When a syringe pump draws liquid in, this part hooks behind the plunger's thumb disc (1 to 4 mm thick) and pulls it with the pusher, normally with up to 75 N and with about 360 N if the syringe sticks and stalls the motor at full current. Heights count from the feed screw's axis: barrels of 6 to 30 mm lie in a 120° groove with its apex at 15 mm, a common one being 17 mm with an 18 mm disc and ribs reaching 7.3 mm from its axis; the pusher's top is at 39 mm, and its sides have recesses 13 mm high with floors 81 mm apart, 1 mm deeper over the front 4.8 mm, and an M4 thread for a wing knob at 25 mm, 10 mm behind the front face. A 20 mm stop collar may sit on a guide rod 30 mm to the side at height 0, syringes are dropped in from above, drips are common, and 1,500 parts are needed yearly.

The part is a plate across the pusher's front with a tab folded back into each side recess. It is cut by laser from 2 mm stainless 304, which stands the drips.

The notch follows the barrel groove but stands 0.8 mm inside it. A 17 mm barrel then leaves a free radius of 7.7 mm: the ribs pass at any angle, and the 18 mm disc is caught by 1.3 mm a side. Higher up the notch runs into a 29.4 mm round for the widest plungers, with a mouth of 27.7 mm.

Slots in the tabs set the gap to the pusher from 0.6 to 6 mm. The tabs are 12.5 mm wide, so the recesses keep them from turning. Two arcs of 10.6 mm radius in the lower edge clear the collar by 0.6 mm.

Under the notch 9.8 mm of metal is left. I expect about 100 MPa at 75 N, still to be tested. At 157 N the bends just reach yield, so that is the limit for pulling. A stall at full current pulls 2.3 times as hard and would bend the bracket for good. So I ask the controller's designer to let the pump draw in with no more than a third of the motor's full current: a stall then pulls with about 120 N, which the bends take without yielding. The normal 75 N needs little more than a quarter of the full current, even at full speed. Only the half turn back that frees the screw after a stall in pushing keeps the full current, as a third may not loosen it.

CAD program (FreeCAD, mm):

```python
"""Plunger bracket.

y is up, from the knobs' threads 25 mm above the feed screw's axis; z runs back from the plate's front.
"""

import math
import FreeCAD as App
import Part
from FreeCAD import Vector


def sin(degrees):
    return math.sin(math.radians(degrees))


def cos(degrees):
    return math.cos(math.radians(degrees))


CLEAR = {2: 2.4, 2.5: 2.7, 3: 3.4, 4: 4.5}
DECK_Z = 74
AXIS_Z, ROD_Y = 85, 30
EDGE_R = 4
HOLDER_H = 33
VEE_DEPTH = 7
VEE_ANGLE = 120
VEE_Z = DECK_Z + HOLDER_H - VEE_DEPTH
RECESS_DEPTH = 2
PUSHER_L = 20
PUSHER_W = 85
PUSHER_ABOVE = 39
PUSHER_KNOB_H = 25
BRACKET_T, BRACKET_PLAY, BRACKET_SHUT, BRACKET_OPEN = 2, 0.15, 0.6, 6
TAB_W, TAB_R, BEND_RELIEF = 12.5, 3, 2
PLUNGER_TAB_L, PLUNGER_LOW = 20.5, 6.5
COLLAR_ARC_R = 10.6
NOTCH_PROUD, NOTCH_D, NOTCH_R, NOTCH_LIP_R = 0.8, 29.4, 2.5, 1
PLUNGER_BEND = PUSHER_W / 2 - RECESS_DEPTH + BRACKET_PLAY - BRACKET_T
PLUNGER_FOLDS = [((side * PLUNGER_BEND, 0), 90 - 90 * side, TAB_W, 90, BRACKET_T) for side in (-1, 1)]


def fold_start(fold):
    return App.Placement(Vector(*fold[0], 0), App.Rotation(Vector(0, 0, 1), fold[1]))


def fold_axis_height(fold):
    return 2 * fold[4] if fold[3] > 0 else -fold[4]


def fold_end(fold):
    """Where the flange's own outline lies, x running on from the bend."""
    height = fold_axis_height(fold)
    turn = App.Placement(Vector(0, 0, height), App.Rotation(Vector(0, 1, 0), -fold[3]))
    return fold_start(fold) * turn * App.Placement(Vector(0, 0, -height), App.Rotation())


def flange(fold, tab):
    """A bend and the flange beyond it."""
    _, _, width, angle, t = fold
    section = Part.Face(Part.makePolygon([
        Vector(0, -width / 2, 0), Vector(0, width / 2, 0),
        Vector(0, width / 2, t), Vector(0, -width / 2, t),
        Vector(0, -width / 2, 0),
    ]))
    bend = section.revolve(Vector(0, 0, fold_axis_height(fold)), Vector(0, -angle, 0), abs(angle))
    bend = bend.transformed(fold_start(fold).toMatrix())
    return bend.fuse(tab.transformed(fold_end(fold).toMatrix()))


def slot(x, y, length, width):
    """A round-ended slot along x, centred on x, y and as deep as the sheet."""
    r, straight = width / 2, (length - width) / 2
    wire = Part.Wire([
        Part.LineSegment(Vector(x - straight, y - r, 0), Vector(x + straight, y - r, 0)).toShape(),
        Part.Arc(Vector(x + straight, y - r, 0), Vector(x + straight + r, y, 0), Vector(x + straight, y + r, 0)).toShape(),
        Part.LineSegment(Vector(x + straight, y + r, 0), Vector(x - straight, y + r, 0)).toShape(),
        Part.Arc(Vector(x - straight, y + r, 0), Vector(x - straight - r, y, 0), Vector(x - straight, y - r, 0)).toShape(),
    ])
    return Part.Face(wire).extrude(Vector(0, 0, BRACKET_T))


def upright_edges(shape):
    return [e for e in shape.Edges if abs(e.CenterOfMass.z - BRACKET_T / 2) < 0.01]


def bracket_tab(length, knob, widest):
    """A side tab, slotted for gaps up to widest; knob is the knob's distance from the pusher's front face."""
    tab = Part.makeBox(length - BRACKET_T, TAB_W, BRACKET_T, Vector(0, -TAB_W / 2, 0))
    tab = tab.makeFillet(TAB_R, [e for e in upright_edges(tab) if e.CenterOfMass.x > length - BRACKET_T - 0.01])
    return tab.cut(slot(knob - BRACKET_T + (BRACKET_SHUT + widest) / 2, 0, widest - BRACKET_SHUT + 4, CLEAR[4]))


def plunger_tab():
    return bracket_tab(PLUNGER_TAB_L, PUSHER_L / 2, BRACKET_OPEN)


def plunger_bracket_plate():
    top, low, half = PUSHER_ABOVE - PUSHER_KNOB_H, PLUNGER_LOW - PUSHER_KNOB_H, PUSHER_W / 2
    r, flank = NOTCH_D / 2, VEE_ANGLE / 2
    apex = VEE_Z + NOTCH_PROUD / sin(flank) - AXIS_Z - PUSHER_KNOB_H
    centre_y = apex + r / sin(flank)
    root_y = apex + NOTCH_R / sin(flank)

    plate = Part.makeBox(2 * half, top - low, BRACKET_T, Vector(-half, low, 0))
    plate = plate.makeFillet(EDGE_R, [e for e in upright_edges(plate) if e.CenterOfMass.y > top - 0.01])

    bay_right = Vector(r * cos(flank), centre_y - r * sin(flank), 0)
    bay_left = Vector(-bay_right.x, bay_right.y, 0)
    root_right = Vector(NOTCH_R * cos(flank), root_y - NOTCH_R * sin(flank), 0)
    root_left = Vector(-root_right.x, root_right.y, 0)
    bay = Part.Wire([
        Part.Arc(bay_right, Vector(0, centre_y + r, 0), bay_left).toShape(),
        Part.LineSegment(bay_left, root_left).toShape(),
        Part.Arc(root_left, Vector(0, root_y - NOTCH_R, 0), root_right).toShape(),
        Part.LineSegment(root_right, bay_right).toShape(),
    ])
    plate = plate.cut(Part.Face(bay).extrude(Vector(0, 0, BRACKET_T)))
    plate = plate.makeFillet(NOTCH_LIP_R, [
        e for e in upright_edges(plate)
        if abs(e.CenterOfMass.x) < r and e.CenterOfMass.y > top - 0.01
    ])

    width, height = 2 * (half - PLUNGER_BEND), TAB_W + BEND_RELIEF
    for x in (-half, half):
        plate = plate.cut(Part.makeBox(width, height, BRACKET_T, Vector(x - width / 2, -height / 2, 0)))
        for y in (-height / 2, height / 2):
            plate = plate.cut(slot(x, y, width + 2.4, BEND_RELIEF))
    for x in (-ROD_Y, ROD_Y):
        plate = plate.cut(Part.makeCylinder(COLLAR_ARC_R, BRACKET_T, Vector(x, -PUSHER_KNOB_H, 0)))
    return plate


bracket = plunger_bracket_plate()
for fold in PLUNGER_FOLDS:
    bracket = bracket.fuse(flange(fold, plunger_tab()))

result = bracket.removeSplitter()
Part.show(result)
```
